Two servos face each other in a robot's hip and together turn one crank. Design the crank's hub.

Datum: the servos' common axis, midway between them; z along the axis, x along the crank.
- Horn faces at z = ±10: 26 mm across, with a 10 mm boss 2 mm high and M2.5 threads on a 22 mm circle.
- The horn at z = 10 already carries a drive plate, 20.56 mm square with 2.48 mm corners, that reaches in to z = 6.5. The hub must take its drive from the plate's flanks with 0.04 mm play.
- The other horn is bare.
- The crank is an 8 mm carbon tube along x; its far pin is at x = 131.
- Each servo stalls at 10.6 N m.
- Either servo must come off sideways along z; the one with the drive plate may have to come off first.
- Four a year.

Both servos at stall put 21.2 N m on the crank, or 162 N at its far pin. Just beyond the hub's neck that is 17 N m on an 11 mm socket, about 185 MPa if the tube inside gives no help. So I mill it from 7075-T6, in one piece.

It is a fork with two 32 mm eyes. The lower cheek, 3.5 mm thick, is screwed to the bare horn with four screws. The upper cheek has a 20.6 mm square window for the drive plate. The window also lets the lower screws and their driver through, since their 4.5 mm heads just fit its corners. The plate's servo leaves sideways by itself, and the other once the window is open.

The upper cheek stops 0.2 mm short of its horn, so the fork is never squeezed between the servos. The window's flanks are held to ±0.012 mm, or one servo would fight the other. The tube is bonded 18 mm deep.

CAD program (CadQuery, mm):

```python
"""Leg fork."""

import math
import cadquery as cq

CLEAR = 2.7
LEAD_IN = 0.3
PCD = 22
PILOT = 10 + 0.1
HORN_GRIP = 3.5  # what a plain hub or cheek puts under a horn screw's head
SOCKET = 11
SOCKET_BORE = 8.1
SOCKET_FLOOR = 11
SOCKET_END = 29
CENTRE_Z = 10
FORK_EYE, FORK_FLOOR, FORK_CROTCH, FORK_WAIST, FORK_FLOAT = 32, 23.25, 4, 5.5, 0.2
SQUARE = (20.6, 2.5)

r, floor, grip, half = FORK_EYE / 2, FORK_FLOOR, HORN_GRIP, SOCKET / 2
neck, top, gap = floor + 3, CENTRE_Z - FORK_FLOAT, CENTRE_Z - grip
end = floor + SOCKET_END - SOCKET_FLOOR

# The eye runs into the neck through a hollow on each side
waist_x, waist_y = floor - 2, half + FORK_WAIST
angle = math.atan2(waist_y, waist_x) + math.acos((r + FORK_WAIST) / math.hypot(waist_x, waist_y))
middle = (angle + math.pi / 2) / 2
eye_x, eye_y = r * math.cos(angle), r * math.sin(angle)
mid_x, mid_y = waist_x - FORK_WAIST * math.cos(middle), waist_y - FORK_WAIST * math.sin(middle)
hollow_x, hollow_y = waist_x - FORK_WAIST * math.cos(angle), waist_y - FORK_WAIST * math.sin(angle)

plan = (
    cq.Workplane("XY", origin=(0, 0, -CENTRE_Z))
    .moveTo(neck, -half)
    .lineTo(neck, half)
    .lineTo(waist_x, half)
    .threePointArc((mid_x, mid_y), (hollow_x, hollow_y))
    .lineTo(eye_x, eye_y)
    .threePointArc((-r, 0), (eye_x, -eye_y))
    .lineTo(hollow_x, -hollow_y)
    .threePointArc((mid_x, -mid_y), (waist_x, -half))
    .close()
    .extrude(CENTRE_Z + top)
)

side = (
    cq.Workplane("XZ")
    .polyline([(-r, -CENTRE_Z), (r + 1, -CENTRE_Z), (neck, -half), (neck, half), (r + 1, top), (-r, top)])
    .close()
    .extrude(r, both=True)
    .edges("|Y and (not <X) and (not >X)")
    .fillet(6)
)

crotch = (
    cq.Workplane("XZ")
    .moveTo(-r - 1, -gap)
    .lineTo(r + FORK_CROTCH - gap, -gap)
    .threePointArc((r + FORK_CROTCH, 0), (r + FORK_CROTCH - gap, gap))
    .lineTo(-r - 1, gap)
    .close()
    .extrude(r + 1, both=True)
)

# A round socket along x; the tube is bonded into it.
socket = cq.Workplane("YZ", origin=(floor - 2, 0, 0)).circle(SOCKET / 2).extrude(end - floor + 2)

crank = (
    plan.intersect(side)
    .cut(crotch)
    .union(socket)
    .cut(cq.Workplane("YZ", origin=(floor, 0, 0)).circle(SOCKET_BORE / 2).extrude(end - floor))
    .faces(">X")
    .edges(cq.selectors.RadiusNthSelector(0))
    .chamfer(LEAD_IN)
)

pilot = cq.Workplane("XY", origin=(0, 0, -CENTRE_Z)).circle(PILOT / 2).extrude(2 * CENTRE_Z)
horn_holes = (
    cq.Workplane("XY", origin=(0, 0, -CENTRE_Z))
    .polarArray(PCD / 2, 45, 360, 4)
    .circle(CLEAR / 2)
    .extrude(grip)
)
square = (
    cq.Workplane("XY", origin=(0, 0, gap))
    .rect(SQUARE[0], SQUARE[0])
    .extrude(top - gap)
    .edges("|Z")
    .fillet(SQUARE[1])
)

result = crank.cut(pilot).cut(horn_holes).cut(square)
```
